This is the inner layer of a bonded arch that carries a camera over a dome. Heights and widths count from the middle of the tilt axis. The outer layer's bonding face lies 58.9 mm out at the axis, leans in 0.8 degrees upward, and turns through a 28.9 mm radius into a face at 65.4 mm. It has holes 2.2 mm deep at x ±26, y ±18.5: one of 3.1 mm, one slot of that width, and two of 3.7 mm.

Below, the dome's flats are at ±50.5 mm and its crown at 44.2 mm. The arch is lowered over two 26 mm hubs with faces at 55.5 mm, and M3 screws pass into them on a 9.5 mm radius.

A 5 mm steel post must stand 27 mm behind the middle. It is pressed up hot from below by a 5.15 mm knurl, and has an 8 mm head at its foot. On it turns a cam lever with its underside at 64.5 mm, which pushes with 80 N at about 68 mm, 11.4 mm ahead of the post. The push is square to the dovetail's flank, which leans 30 degrees, so it also lifts the lever. A 3 mm pin under the lever reaches down to 62.2 mm at 6.8 mm radius, and must stop after 105 degrees. The camera plate's dovetail ends at 65.3 mm. Yearly quantity is 1,000.

Glass-filled nylon, injection moulded, matches the outer layer, so both move alike with heat and moisture. The legs are 4.4 mm thick and the round seat 5.4 mm.

The post decides the detail under the lever. An 11 mm boss hangs below the seat and gives it 5.5 mm of bore. The cam's 80 N press the post back with 69 N, some 7 mm above the bore's middle, and lift it with 40 N, 11.4 mm ahead of it. Together these tilt the post with some 940 N mm, and press the bore's edge with about 40 MPa if the post's head takes no share. Creep there has to be tested.

A curved track, 3.3 mm wide with its floor at 61.9 mm, guides the lever's pin. Its two ends are the lever's stops, so no other piece is needed. But the end that stops the open lever lies near the seat's rim: the seat alone would leave a wall behind it 0.8 mm thick at the top and only 0.2 mm at the track's floor, and a firm push on the lever could break it. So a round lug 7.3 mm across surrounds this end, from 63.7 mm down to the boss's foot at 58.2 mm, and makes the wall 2 mm thick. The seat is recessed to 65 mm, 0.3 mm clear of the dovetail.

Four tapered pegs, 3 mm across and 2 mm high, key the glue. The two in the 3.1 mm hole and the slot also locate the outer layer; the others are free in their holes. At the legs, pockets for the hubs are 26.2 mm wide and open below, so the finished arch slides straight down over them.

The model, in CadQuery:

```python
"""Yoke liner."""

import math
import cadquery as cq

DRAFT, LEAST_DRAFT = 1, 0.6
SHUT_OFF = 3.5  # edges lean so much where the halves of a mould pass each other
YOKE_X, YOKE_T, YOKE_W, YOKE_SLOT = 54.5, 8.8, 54, 20
YOKE_UNDER, YOKE_CORNER, YOKE_EDGE, YOKE_LEAN = 61, 24.5, 3, 0.8
YOKE_SEAM_Z = YOKE_UNDER + YOKE_T / 2
YOKE_PEGS, YOKE_PEG_D, YOKE_PEG_H = [(26, 18.5), (-26, 18.5), (26, -18.5), (-26, -18.5)], 3, 2
SEAT_R, SEAT_UNDER, SEAT_Z = 31, 60, 71
HUB_BOSS_R, HUB_BOSS_X = 17, 64.2
WEDGE_W, WEDGE_Y, WEDGE_Z, WEDGE_SLOPE = 37.4, 13.9, 65.3, 30
POCKET_Z, POCKET_BACK, POCKET_PLAY = 65, 19.6, 0.45
PIVOT_Y = 27
PIVOT_D = 5
LEVER_FLOOR = 63.7
LEVER_Z = 64.5
LEVER_TURN = 105
CAM_THROW, CAM_OVER, CAM_NOSE_Z = 4.2, 8, 69  # shut, the cam stands so many degrees past dead centre, and the plate's thrust holds its pin on the stop
CAM_AT = (-CAM_THROW * math.sin(math.radians(CAM_OVER)), -CAM_THROW * math.cos(math.radians(CAM_OVER)))
CAM_R = PIVOT_Y + CAM_AT[1] - WEDGE_Y - (SEAT_Z - CAM_NOSE_Z) * math.tan(math.radians(WEDGE_SLOPE))
LEVER_PIN_D, LEVER_PIN_R, LEVER_PIN_ANGLE, LEVER_PIN_PLAY = 3, 6.8, 270 - CAM_OVER, 0.15
STOP_WALL = 2  # behind the end of the pin's track that stops the open lever
HUB_D = 26
HUB_FACE_X = 55.5
HUB_SCREW_R = 9.5
HUB_SCREW_BORE = 3.4
FAR = 150


def sin(degrees):
    return math.sin(math.radians(degrees))


def cos(degrees):
    return math.cos(math.radians(degrees))


def tan(degrees):
    return math.tan(math.radians(degrees))


def polar(r, angle):
    return r * cos(angle), r * sin(angle)


def post(spot, d, start, end, draft):
    """Round boss or hole along z, d across at its start."""
    depth = abs(end - start)
    way = cq.Vector(0, 0, math.copysign(1, end - start))
    return cq.Workplane(obj=cq.Solid.makeCone(d / 2, d / 2 - depth * tan(draft), depth, cq.Vector(*spot, start), way))


def arch(grow, foot_z):
    """The yoke's line in (x, z), so far out from its inner face, open between its feet."""
    x, z = YOKE_X + grow / cos(YOKE_LEAN), YOKE_UNDER + grow
    foot, shoulder = x - foot_z * tan(YOKE_LEAN), x - z * tan(YOKE_LEAN)
    reach = (YOKE_CORNER + grow) * tan((90 - YOKE_LEAN) / 2)
    leg_x, leg_z = shoulder + reach * sin(YOKE_LEAN), z - reach * cos(YOKE_LEAN)
    return (
        cq.Workplane("XZ")
        .moveTo(foot, foot_z)
        .lineTo(leg_x, leg_z)
        .tangentArcPoint((shoulder - reach, z), relative=False)
        .lineTo(reach - shoulder, z)
        .tangentArcPoint((-leg_x, leg_z), relative=False)
        .lineTo(-foot, foot_z)
    )


def section():
    """One bar of the yoke, across its right leg."""
    start = cq.Plane(origin=(YOKE_X, 0, 0), xDir=(cos(YOKE_LEAN), 0, sin(YOKE_LEAN)), normal=(-sin(YOKE_LEAN), 0, cos(YOKE_LEAN)))
    return (
        cq.Workplane(start)
        .moveTo(0, YOKE_SLOT / 2)
        .lineTo(YOKE_T, YOKE_SLOT / 2 + YOKE_T * tan(DRAFT))
        .lineTo(YOKE_T, YOKE_W / 2)
        .lineTo(YOKE_EDGE, YOKE_W / 2)
        .tangentArcPoint((0, YOKE_W / 2 - YOKE_EDGE), relative=False)
        .close()
    )


def yoke_body():
    """Two bars that loop round each hub and meet in the round seat."""
    bar = section().sweep(arch(0, 0))
    loop = section().revolve(180, (0, 0, 0), (-1, 0, 0))
    seat = (
        cq.Workplane("XZ")
        .polyline([(0, SEAT_UNDER), (SEAT_R - 0.1, SEAT_UNDER), (SEAT_R, YOKE_SEAM_Z), (SEAT_R - 0.1, SEAT_Z), (0, SEAT_Z)])
        .close()
        .revolve(360, (0, 0, 0), (0, 1, 0))
        .faces("<Z")
        .edges()
        .fillet(4)
    )
    boss = (
        post((0, 0), 2 * HUB_BOSS_R + 0.4, YOKE_X - 1, HUB_BOSS_X, DRAFT)
        .rotate((0, 0, 0), (0, 1, 0), 90)
        .cut(arch(0, -YOKE_W).close().extrude(FAR, both=True))
    )
    return (
        bar.union(bar.mirror("XZ"))
        .union(loop)
        .union(loop.mirror("YZ"))
        .union(seat)
        .union(boss)
        .union(boss.mirror("YZ"))
    )


HUB_SCREWS = [polar(HUB_SCREW_R, a) for a in (90, 210, 330)]
PIVOT_BOSS_Z = LEVER_FLOOR - 5.5
LEVER_PIN_OUT = 2.3
TRACK_FLOOR = LEVER_Z - LEVER_PIN_OUT - 0.3
TRACK_SHORT = math.degrees(LEVER_PIN_PLAY / LEVER_PIN_R)
TRACK_START, TRACK_END = LEVER_PIN_ANGLE + TRACK_SHORT, LEVER_PIN_ANGLE + LEVER_TURN - TRACK_SHORT


def wedge_y(z):
    """Half the length of the plate's dovetail at a height."""
    return WEDGE_Y + (SEAT_Z - z) * tan(WEDGE_SLOPE)


def wedge_pocket():
    """The floor of the dovetail's seat."""
    front = wedge_y(WEDGE_Z + 0.5) + POCKET_PLAY
    back = POCKET_BACK + (SEAT_Z - POCKET_Z) * tan(SHUT_OFF)
    side = WEDGE_W / 2 + 0.25
    top = side - (SEAT_Z - POCKET_Z) * tan(DRAFT)
    across = (
        cq.Workplane("XZ")
        .polyline([(-side, POCKET_Z), (side, POCKET_Z), (top, SEAT_Z), (-top, SEAT_Z)])
        .close()
        .extrude(SEAT_R, both=True)
    )
    return (
        cq.Workplane("YZ")
        .polyline([(-front, POCKET_Z), (back, POCKET_Z), (POCKET_BACK, SEAT_Z), (-front, SEAT_Z)])
        .close()
        .extrude(WEDGE_W, both=True)
        .intersect(across)
    )


def pin_track():
    """The lever's pin runs here, and stops at both ends."""
    half = LEVER_PIN_D / 2 + LEVER_PIN_PLAY
    inner, outer = LEVER_PIN_R - half, LEVER_PIN_R + half
    return (
        cq.Workplane("XY", origin=(0, PIVOT_Y, LEVER_FLOOR))
        .moveTo(*polar(outer, TRACK_START))
        .threePointArc(polar(outer, (TRACK_START + TRACK_END) / 2), polar(outer, TRACK_END))
        .tangentArcPoint(polar(inner, TRACK_END), relative=False)
        .tangentArcPoint(polar(inner, TRACK_START), relative=False)
        .tangentArcPoint(polar(outer, TRACK_START), relative=False)
        .close()
        .extrude(TRACK_FLOOR - LEVER_FLOOR)
    )


def track_end():
    """The middle of the track's round end that stops the open lever."""
    x, y = polar(LEVER_PIN_R, TRACK_END)
    return x, PIVOT_Y + y


def hub_seats():
    """By these the yoke slides down on its hubs."""
    top, foot = (HUB_FACE_X + (HUB_SCREW_R - z) * tan(LEAST_DRAFT) for z in (YOKE_W, -YOKE_W))
    oblong = (
        cq.Workplane("YZ")
        .center(0, (HUB_D / 2 - FAR) / 2)
        .slot2D(HUB_D / 2 + FAR, HUB_D + 0.2, 90)
        .extrude(FAR, both=True)
    )
    return (
        cq.Workplane("XZ")
        .polyline([(top, YOKE_W), (-top, YOKE_W), (-foot, -YOKE_W), (foot, -YOKE_W)])
        .close()
        .extrude(FAR, both=True)
        .intersect(oblong)
    )


pivot = (0, PIVOT_Y)
screw_holes = cq.Workplane("YZ").pushPoints(HUB_SCREWS).circle(HUB_SCREW_BORE / 2).extrude(FAR, both=True)

result = (
    yoke_body()
    .union(post(pivot, 11, LEVER_FLOOR, PIVOT_BOSS_Z, DRAFT))
    .union(post(track_end(), LEVER_PIN_D + 2 * (LEVER_PIN_PLAY + STOP_WALL), LEVER_FLOOR, PIVOT_BOSS_Z, DRAFT))  # a lug that backs the open lever's stop
    .cut(wedge_pocket())
    .cut(post(pivot, 2 * (CAM_R + CAM_THROW) + 1, LEVER_FLOOR, SEAT_Z, -DRAFT))
    .cut(pin_track())
    .cut(post(pivot, PIVOT_D, LEVER_FLOOR, PIVOT_BOSS_Z, -LEAST_DRAFT))
    .cut(hub_seats())
    .cut(screw_holes)
    .intersect(arch(YOKE_T / 2, -YOKE_W).close().extrude(FAR, both=True))
)
for spot in YOKE_PEGS:
    result = result.union(post(spot, YOKE_PEG_D, YOKE_SEAM_Z, YOKE_SEAM_Z + YOKE_PEG_H, 3))
```
